- Holds two depth cameras behind the front of a mobile robot's shell, looking straight ahead.
- Datum: the front face of the steel frame wall, its centreline, and the height of two M5 threads in it, 30 mm to each side.
- The wall ends 12 mm above those threads. A light strip covers it from 11 mm below them downward.
- Cameras: 50 x 26 x 25 mm, 60 g each. Their backs stand 21 mm ahead of the wall and their centres 52 mm above the threads, 26 mm to each side.
- Each has two M3 threads in its back, 18 mm either side of its centre, and a USB-C plug at the centre that goes in from behind.
- Room: up to 76 mm above the threads.
- 400 a year; dry indoor air, vibration from driving.

Both cameras go on one piece, so they stay aligned with each other whatever the wall does. The offset of 21 mm forward and 52 mm up asks for a Z: a lower flange on the wall, a short step, and an upper flange behind the cameras.

The cameras weigh 120 g together, so 2 mm steel sheet is enough. The piece is 108 mm wide, which leaves 8 mm of metal beyond the holes of the outermost camera screws. The lower flange ends 10 mm below the wall's threads, 1 mm clear of the light strip. The upper one ends 16 mm above the camera centres and backs their full height.

A 17 mm hole behind each camera lets the USB plug through, and the lead then passes over the top of the wall. Laser cutting puts all camera holes in one flat face in a single set-up; two bends finish the shape. It is powder coated.

CAD program (OpenSCAD, mm):

```openscad
// Camera bracket, drawn from the robot's middle at floor level. It faces -y; the wall's front face is at y = -378, and its threads are at z = 224.

$fn = 96;

THIN = 2;
WALL_Y = 378;
WALL_SCREW_Z = 224;
CAMERA_X = 26;
CAMERA_Z = 276;
CAMERA_BACK = 399;
CAMERA_SCREWS = 18;
CAMERA_BRACKET_X = 30;
CLEAR_3 = 3.4;  // ISO 273, medium
CLEAR_5 = 5.5;
SIDES = [1, -1];
eps = 0.01;

function arc(centre, r, start, end) =
    let (steps = $fn / 4)
    [for (i = [0:steps])
        let (a = start + (end - start) * i / steps)
        centre + r * [cos(a), sin(a)]];

// Round holes at points (x, z), from start to end along -y.
module holes(d, points, start, end) {
    rotate([90, 0, 0])
        for (p = points)
            translate([p[0], p[1], start - eps])
                cylinder(d = d, h = end - start + 2 * eps);
}

CAMERA_HOLES = [for (s = SIDES, d = SIDES) [s * CAMERA_X + d * CAMERA_SCREWS, CAMERA_Z]];

back = THIN - CAMERA_BACK;

// The section of the bent sheet, as (y, z); the inside radius is THIN.
module section() {
    wall_bend = [-WALL_Y - 2 * THIN, 250 - 2 * THIN];
    camera_bend = [back + THIN, 250 + THIN];
    polygon(concat(
        [[-WALL_Y, 214]],
        arc(wall_bend, 2 * THIN, 0, 90),
        arc(camera_bend, THIN, 270, 180),
        [[back, CAMERA_Z + 16], [-CAMERA_BACK, CAMERA_Z + 16]],
        arc(camera_bend, 2 * THIN, 180, 270),
        arc(wall_bend, THIN, 90, 0),
        [[-WALL_Y - THIN, 214]]
    ));
}

module bracket() {
    difference() {
        rotate([90, 0, 90])
            linear_extrude(height = 2 * 54, center = true)
                section();
        holes(CLEAR_5, [for (s = SIDES) [s * CAMERA_BRACKET_X, WALL_SCREW_Z]], WALL_Y, WALL_Y + THIN);
        holes(CLEAR_3, CAMERA_HOLES, -back, CAMERA_BACK);
        holes(17, [for (s = SIDES) [s * CAMERA_X, CAMERA_Z]], -back, CAMERA_BACK);
    }
}

bracket();
```
